For the nose of a toy bulldozer we want a radiator grille in a darker colour than the body. It is a separate piece and purely for looks.

The nose is an upright flat wall. Measured from its lower edge and centreline, the flat part is 34 mm wide. Two round headlamps sit above, with their lowest points 40 mm up. The wall is 1.6 mm thick and will get a recess 0.4 mm deep, cut to your outline with 0.1 mm to spare, so that the grille finds its place. Nothing behind the wall needs air. Stay within 3 mm of the wall's face, because the toy's length is limited. The only loads are fingers and bumps into furniture. Quantity: 20 a year.

Nothing needs air, so the grille is a closed plate with grooves. Free slats would break at the first bump.

The plate is 30 × 28 mm with 5 mm corners, which leaves 2 mm of flat nose on either side. It is 1.6 mm thick. With 0.4 mm in the recess, it stands 1.2 mm proud.

Upright grooves at 2.8 mm pitch are 1.4 mm wide at the face and 0.8 mm deep, so grooves and ribs look equally wide and half the thickness remains behind them. The groove sides slope and narrow toward the bottom. A rim of 1.6 mm frames them above and below, and the outer front edge has a 0.4 mm chamfer. At either side the plain edge is 3.1 mm wide, because only nine grooves come out whole. The program sets out 11, but the rim leaves of the outermost two only nicks 0.1 mm wide and less than 0.2 mm deep, too fine to print. Set the count to 9 before the grille is made; its look stays the same.

It is printed in PLA on its back. The grooves then face upward and need no support, and the flat back is the gluing face. Being a separate print, it gets its colour from the filament and needs no paint.

The part in build123d (millimetres):

```python
"""Front grille, lying on its back: x runs across the nose, y up it and z forward.
The origin is the middle of the back, 22 mm above the nose's lower edge once fitted."""

from build123d import *

LEAD_IN = 0.4
GRILLE_R, GRILLE_T, GRILLE_RIM, SLAT_PITCH, SLAT_GAP, SLAT_H = 5, 1.6, 1.6, 2.8, 1.4, 0.8
FRONT_GRILLE_W = 30
FRONT_GRILLE_H = 28


def front_grille_outline(grow=0):
    with BuildSketch() as outline:
        RectangleRounded(FRONT_GRILLE_W + 2 * grow, FRONT_GRILLE_H + 2 * grow, GRILLE_R + grow)
    return outline.sketch


outline = front_grille_outline

middle = outline().bounding_box().center()
with BuildPart() as grooves:
    with BuildSketch(Plane.XZ.offset(-middle.Y)):
        with Locations((middle.X, GRILLE_T)), GridLocations(SLAT_PITCH, 0, 11, 1):
            Trapezoid(SLAT_GAP, SLAT_H, 60, rotation=180, align=(Align.CENTER, Align.MIN))
    extrude(amount=FRONT_GRILLE_H, both=True)
    extrude(outline(-GRILLE_RIM), amount=GRILLE_T, mode=Mode.INTERSECT)
with BuildPart() as plate:
    extrude(outline(), amount=GRILLE_T)
    chamfer(plate.faces().sort_by(Axis.Z)[-1].edges(), LEAD_IN)
    add(grooves.part, mode=Mode.SUBTRACT)

result = plate.part
```
